- A turbine's hood swings up sideways, so its front wall has a slot through which the rotor shaft leaves. This part closes the slot below the shaft while the hood is shut.
- Datum: rotor axis, and the hood's front face; y runs forward.
- Slot: from x = -76 to 140 mm, from the floor up to the axis; above the axis, a half circle of 152 mm round the shaft.
- The floor's front edge is flush with the hood's face, 270 to 276 mm below the axis.
- Shaft: 135 mm in diameter, turning at 65 rpm. Its 265 mm flange begins at y = 10 mm.
- The hood turns about a line parallel to the shaft, so its front wall moves in its own plane.
- A 6 mm lug, 64 mm wide, stands on the part's front 152 mm below the axis. It holds a lightning brush, whose current must reach the floor.
- Driving rain.
- 12 a year.

The hood's wall moves in its own plane, so a fixed flat plate in front of it can cover the slot without a hinge of its own. Set straight on the floor's edge, though, the plate would have its back in the plane of the hood's face with no gap, and the wall would scrape or catch on it as the hood swings. So a 2 mm steel strip lies between the plate and the floor's edge, welded to both; this leaves 5 mm to the shaft's flange. The designer of the brush's lug is asked to shorten it by 2 mm at its welded end, from 37.5 to 35.5 mm, so that the brush stays where it is.

- **Width:** from x = -96 to 160 mm, which laps the slot by 20 mm on both sides against rain.
- **Height:** from the floor's underside to 20 mm above the rotor axis. The lower edge covers the floor's full thickness and is welded to it through the strip. A plate that ended at the axis would only meet the slot's upper edge from x = 76 to 140 mm, with no lap against rain; the further 20 mm give the same lap there as at the sides.
- **Shaft cut-out:** a half circle of 146 mm leaves 5.5 mm round the turning shaft. Above the axis its sides run straight up, 146 mm apart, so that the shaft can be lowered into it.
- **Thickness 3 mm:** this keeps 5 mm to the shaft's flange, and is enough to weld the brush's lug to.

Steel welded to the floor also carries the lightning current from the brush, without a separate lead. Plate and strip are cut by laser from S355, like the frame that they join, and painted with it.

The part in build123d (millimetres):

```python
"""Shaft apron. Welded to the deck's front edge, it closes the hood's slot under the main shaft. Origin on the rotor axis."""

from build123d import *

DECK_Z = -270
PLATE_T = 6
HOOD_SLOT_R, HOOD_SLOT_END = 76, 140  # the main shaft leaves by this slot as the hood swings
HOOD_GAP, SLOT_LAP = 2, 20  # from the swinging hood to the plate; the plate's lap over the slot's edges
UP = (Align.CENTER, Align.CENTER, Align.MIN)


def block(x, y, z, mode=Mode.ADD):
    """A box between two values on each axis."""
    with Locations((sum(x) / 2, sum(y) / 2, sum(z) / 2)):
        Box(abs(x[1] - x[0]), abs(y[1] - y[0]), abs(z[1] - z[0]), mode=mode)


def boss(points, d, span, plane=Plane.XY, mode=Mode.ADD):
    """Cylinders at points of a plane, between two heights over it."""
    with Locations(*[plane.location * Pos(x, y, min(span)) for x, y in points]):
        Cylinder(d / 2, abs(span[1] - span[0]), align=UP, mode=mode)


def drill(points, d, span, plane=Plane.XY):
    boss(points, d, span, plane, Mode.SUBTRACT)


UNDER_DECK = DECK_Z - PLATE_T

with BuildPart() as apron:
    width, front = (-HOOD_SLOT_R - SLOT_LAP, HOOD_SLOT_END + SLOT_LAP), HOOD_GAP + 3
    block(width, (0, HOOD_GAP), (UNDER_DECK, DECK_Z))  # the strip on the deck's edge
    block(width, (HOOD_GAP, front), (UNDER_DECK, SLOT_LAP))
    drill([(0, 0)], 2 * HOOD_SLOT_R - 6, (-front, -HOOD_GAP), Plane.XZ)
    block((3 - HOOD_SLOT_R, HOOD_SLOT_R - 3), (HOOD_GAP, front), (0, SLOT_LAP), Mode.SUBTRACT)  # open at the top, to let the shaft in

result = apron.part
```
